If the shoulder of a robot arm runs away past its range, a cast lug on the arm, at least 200 mm from the joint axis, strikes a buffer on a fixed post, one at each end of the range, so 400 a year. Seat and lug face are 27 mm apart at first touch, and the arm must stand still within 13 mm more, or castings collide. The moving arm brings 1850 J, while motor and gravity push on with 75 kN at the lug; the buffer may be ruined by that and renewed, but it must carry 20 kN unharmed when the arm is lowered onto it. An M4 thread in the middle of the seat is there to hold it.

Rubber in 27 mm of height cannot take this, so the buffer is a steel cup whose wall folds outward once. Over 13 mm the mean force must be 1850/13 + 75 = 217 kN.

The cup is 44 mm outside and 36.5 inside. I estimate a mean force of about 221 kN while it folds, which stops the arm in 1850/(221 - 75) = 12.7 mm. One cup from each bar is to be crushed in a press, and the bore set by the result. At rest the wall's 474 mm² yields at about 102 kN (S235 bar over 40 mm thick has 215 MPa), far above the 20 of a lowered arm.

The steel is S235, normalised, since it has to fold without cracking. The cup is turned from bar, because the wall thickness sets the force. A 5 mm floor takes the M4 button screw, whose head ends 7 mm above the seat, well below the folded rim, so it bears none of the blow.

The part in CadQuery (millimetres):

```python
"""J2 buffer."""

import cadquery as cq

LEAD_IN = 0.5
CLEAR = {3: 3.4, 4: 4.5, 5: 5.5, 6: 6.6, 8: 9, 10: 11, 12: 13.5, 16: 17.5, 20: 22}
J2_BUFFER = dict(outer=44, bore=36.5, length=27)
BUFFER_FLOOR, BUFFER_SCREW = 5, (4, 12)


def crush_cup(outer, bore, length):
    return (
        cq.Workplane("XY")
        .circle(outer / 2)
        .extrude(length)
        .faces(">Z")
        .workplane()
        .hole(bore, length - BUFFER_FLOOR)
        .faces("<Z or >Z")
        .edges()
        .chamfer(LEAD_IN)
        .faces(">Z")
        .workplane(origin=(0, 0, length))
        .hole(CLEAR[BUFFER_SCREW[0]])
    )


result = crush_cup(**J2_BUFFER)
```
